A sander's disc table tilts on two supports; this is the front one, 3,000 a year. Datum: the tilt axis, at the table's inner top edge, and the disc guard's flat side, on which this part slides.

The guard has an arc groove 6.7 mm wide and 2.85 mm deep at 30 mm radius, from straight below the axis round toward level on the motor's side. It runs out at both edges of the guard's side, 1.5 and 27 mm from the axis toward the motor. An M8 clamp thread and an index line lie at 46 and 71 mm radius, 11 degrees from straight down toward the motor.

The table's ear rests 8 mm below the axis and reaches 24 mm from the guard. Its M5 screws stand 12 mm from the guard, 23.5 mm toward the motor and 36 mm outward, and end 16.5 mm down. Castings and paint vary by 0.7 mm.

Travel: 2 degrees up to 47 down. Load: 50 N, 150 mm from the axis.

The tilt axis lies in the table's top edge, where a pin would stand in the way of the work. An arc rib guides the part instead: 6 mm wide, 2.5 mm high, at 30 mm radius. It is 80 degrees long, so about 40 degrees of it still lie in the groove when the table is level.

An arc slot at 46 mm radius takes the clamp's stud, and its ends stop the table at both limits. The load makes 50 × 0.15 = 7.5 N·m. With a friction of 0.15 this needs 7.5 / (0.046 × 0.15) = 1.1 kN, shared by the two supports' clamps.

The flange under the table has two channels, open toward the guard, for square M5 nuts. They keep the nuts from turning but let them float by 0.8 mm before paint, which takes up the scatter.

Die casting in A380 forms rib, channels and the 5-degree scale together. Powder coating follows.

The model, in CadQuery:

```python
"""Front trunnion. Its origin is on the tilt axis, in the face that is clamped to the guard."""

from math import cos, degrees, radians, sin, tan
import cadquery as cq

DRAFT = 1.5
ROOT_R = 1
CLEAR = {4: 4.5, 5: 5.5, 6: 6.6, 8: 9}  # clearance holes, ISO 273
GUARD_HALF = 126
TILT = 45
TILT_ENDS = (-2, TILT + 2)  # the table runs past both ends of its scale, so that it can be set true
DISC_TABLE_W, EAR_L, EAR_T, EAR_END = 300, 36, 8, -54
TABLE_SCREW_X = (23.5, -36)
TABLE_SCREW_Y = 138
SQUARE_NUT = (8, 4)
NUT_SEAT = -11.5
NUT_FLOAT = 0.8
NUT_FLOOR, NUT_WALL = -17, 2.2  # a boss under the flange closes each nut's channel, below the screw's tip
EJECTOR_MARK, EJECTOR_MARKS = (5, 0.3), ((-8, -31), (-45, -36), (-45, -12))  # across, deep; two on the plate and one on the flange
CLAMP_R, CLAMP_ANGLE, CLAMP_SLOT, SLOT_RIM, TRUNNION_T = 46, -79, 11, (2.5, 1.5), 7  # rim: wide, high
TRUNNION_TOP, TRUNNION_TOE, TRUNNION_KEEL = 28.5, (41, -44), (-7, -65)  # its outline, from the tilt axis
SCALE_BEVEL, TICK_W, TICK_DEPTH, TICK_STEP = 4.5, 0.8, 0.5, 5  # step: degrees
TRUNNION_TICKS = (69, 20, 27)
ARC_RIB_R, ARC_RIB_W, ARC_RIB_H, ARC_RIB_ENDS = 30, 6, 2.5, (-125, -45)  # on the trunnion
ARC_DRAFT = 5


def polar(r, angle, centre=(0, 0)):
    return (centre[0] + r * cos(radians(angle)), centre[1] + r * sin(radians(angle)))


def window(x0, x1, y0, y1, r, corners=None):
    """A rectangle between two x and two y, with corners of radius r."""
    middle = ((x0 + x1) / 2, (y0 + y1) / 2)
    return cq.Sketch().push([middle]).rect(x1 - x0, y1 - y0).reset().vertices(corners).fillet(r)


def lean(depth, draft=DRAFT):
    """How far a drafted face leans over this depth."""
    return abs(depth) * tan(radians(draft))


def arc_slot(r, width, a0, a1, y):
    """The outline of an arc slot at y, from angle a0 up to a1."""
    inner, outer = ([polar(q, a) for a in (a0, (a0 + a1) / 2, a1)] for q in (r - width / 2, r + width / 2))
    first, last = (polar(width / 2, a + way, polar(r, a)) for a, way in ((a0, -90), (a1, 90)))
    return (
        cq.Workplane("XZ", origin=(0, y, 0))
        .moveTo(*inner[0])
        .threePointArc(inner[1], inner[2])
        .threePointArc(last, outer[2])
        .threePointArc(outer[1], outer[0])
        .threePointArc(first, inner[0])
        .wire()
        .val()
    )


def drafted_slot(r, width, a0, a1, y0, y1, draft):
    """An arc-shaped boss, or the room of an arc slot, that narrows from y0 to y1."""
    far = width - 2 * lean(y1 - y0, draft)
    return cq.Workplane(obj=cq.Solid.makeLoft([arc_slot(r, width, a0, a1, y0), arc_slot(r, far, a0, a1, y1)], True))


def cone(d, start, end, draft=DRAFT):
    """A boss or a cored hole that is d across at its start, and widens toward its end."""
    way = cq.Vector(*end) - cq.Vector(*start)
    return cq.Solid.makeCone(d / 2, d / 2 + lean(way.Length, draft), way.Length, cq.Vector(*start), way)


def join(body, boss, r):
    """Add a boss to the body, and round the inside corners between them."""
    skins = [cq.Compound.makeCompound(part.shells().vals()) for part in (body, boss)]

    def on_both(edge):
        point = cq.Vertex.makeVertex(*edge.positionAt(0.5).toTuple())
        return all(skin.distance(point) < 1e-4 for skin in skins)

    return body.union(boss).edges().filter(on_both).fillet(r)


def trunnion_pockets():
    """Cored from above into the flange: its two screw holes, and the pockets beside them"""
    (right, left), y = TABLE_SCREW_X, GUARD_HALF - TABLE_SCREW_Y
    pockets = (
        cq.Workplane("XY", origin=(0, y, -EAR_T))
        .placeSketch(*[window(*ends, -8, 8, 2.5) for ends in ((EAR_END + 4, left - 7), (left + 7, right - 7))])
        .extrude(-4.5, taper=3 * DRAFT)
        .faces("<Z")
        .edges()
        .fillet(1)
    )
    return [pockets] + [cone(CLEAR[6], (x, y, NUT_SEAT), (x, y, -EAR_T)) for x in TABLE_SCREW_X]


def nut_channels():
    """Cored into the flange from the guard's side; each carries a square nut and keeps it from turning"""
    middle, half = GUARD_HALF - TABLE_SCREW_Y, SQUARE_NUT[0] / 2 + NUT_FLOAT
    end = middle - half
    mouth, far = (
        window(-half - grow, half + grow, NUT_FLOOR - grow, NUT_SEAT + (y - middle) * lean(1, 0.6), 0.3)
        for y, grow in ((0, lean(end, 1.2)), (end, 0))
    )
    channel = (
        cq.Workplane("XZ")
        .placeSketch(mouth, far.moved(cq.Location(cq.Vector(0, 0, -end))))
        .loft(ruled=True)
    )
    return [channel.translate((x, 0, 0)) for x in TABLE_SCREW_X]


def nut_bosses():
    """Under the flange: the floor and walls of each nut's channel"""
    half = SQUARE_NUT[0] / 2 + NUT_FLOAT + NUT_WALL
    depth = TABLE_SCREW_Y - GUARD_HALF + half
    side, under = half + lean(depth), NUT_FLOOR - NUT_WALL - lean(depth)
    return (
        cq.Workplane("XZ")
        .placeSketch(*[window(x - side, x + side, under, NUT_SEAT, 2) for x in TABLE_SCREW_X])
        .extrude(depth, taper=DRAFT)
        .faces("<Y")
        .edges()
        .fillet(ROOT_R)
    )


rim = TRUNNION_T + SLOT_RIM[1]
tick_r, short, long = TRUNNION_TICKS
flange_w = DISC_TABLE_W / 2 - GUARD_HALF

# the ends of the clamp slot stop an 8 mm stud at the ends of the tilt
stop = degrees((CLAMP_SLOT - 8) / 2 / CLAMP_R) - 0.05
swing = (CLAMP_ANGLE - TILT_ENDS[1] + stop, CLAMP_ANGLE - TILT_ENDS[0] - stop)

# the plate: straight sides, and a round keel
keel = cq.Edge.makeThreePointArc(
    cq.Vector(EAR_END, 0, TRUNNION_TOE[1]),
    cq.Vector(TRUNNION_KEEL[0], 0, TRUNNION_KEEL[1]),
    cq.Vector(TRUNNION_TOE[0], 0, TRUNNION_TOE[1]),
)
keel_r = keel.radius()
disc = (
    cq.Workplane("XY", origin=keel.arcCenter().toTuple())
    .polyline([(0, 0), (keel_r, 0), (keel_r - lean(TRUNNION_T), -TRUNNION_T), (0, -TRUNNION_T)])
    .close()
    .revolve(360, (0, 0, 0), (0, 1, 0))
)
bevelled = (
    cq.Workplane("XZ")
    .polyline([
        (TRUNNION_TOP, 0),
        (EAR_END, 0),
        (EAR_END, 2 * TRUNNION_TOE[1]),
        (2 * TRUNNION_TOE[0] - TRUNNION_TOP, 2 * TRUNNION_TOE[1]),
    ])
    .close()
    .extrude(TRUNNION_T, taper=DRAFT)
    .intersect(disc)
    .faces("<Y")
    .edges("<Z")
    .chamfer(SCALE_BEVEL)
)

# a tick every 5 degrees on the bevel, and every 15 up onto the face
ticks = cq.Workplane("XZ", origin=(0, SCALE_BEVEL + TICK_DEPTH / 2 - TRUNNION_T, 0))
for angle in range(0, TILT + 1, TICK_STEP):
    ticks = ticks.polarArray(tick_r, CLAMP_ANGLE - angle, 360, 1).rect(short if angle % (3 * TICK_STEP) else long, TICK_W)
ticks = ticks.extrude(rim).cut(bevelled.translate((0, TICK_DEPTH, 0)))
trunnion = bevelled.cut(ticks)

# the flange
flange = (
    cq.Workplane("XZ")
    .placeSketch(window(EAR_END, EAR_L, -2 * EAR_T, 0, 2, ">X and <Y"))
    .extrude(flange_w, taper=DRAFT)
)
trunnion = (
    trunnion.union(flange)
    .edges(cq.selectors.NearestToPointSelector((-10, -TRUNNION_T, -2 * EAR_T)))
    .fillet(ROOT_R)
)
trunnion = join(trunnion, nut_bosses(), 0.6)
trunnion = trunnion.cut(cq.Workplane("XY", origin=(0, 0, -EAR_T)).box(300, 300, 50, centered=(True, True, False)))

# the rim of the clamp slot in front, and the arc rib behind
slot_rim = drafted_slot(CLAMP_R, CLAMP_SLOT + 2 * SLOT_RIM[0], *swing, -TRUNNION_T, -rim, 10)
arc_rib = (
    drafted_slot(ARC_RIB_R, ARC_RIB_W, *ARC_RIB_ENDS, 0, ARC_RIB_H, ARC_DRAFT)
    .faces(">Y")
    .edges()
    .fillet(0.6)
)
trunnion = join(trunnion, slot_rim.union(arc_rib), 0.6)

clamp_slot = drafted_slot(CLAMP_R, CLAMP_SLOT + 2 * lean(rim, 2), *swing, -rim, 0, 2)
for core in [clamp_slot, *trunnion_pockets(), *nut_channels()]:
    trunnion = trunnion.cut(core)
for (x, z), face in zip(EJECTOR_MARKS, (TRUNNION_T, TRUNNION_T, flange_w)):
    trunnion = trunnion.cut(cone(EJECTOR_MARK[0], (x, EJECTOR_MARK[1] - face, z), (x, -face, z), 10))

result = trunnion
```
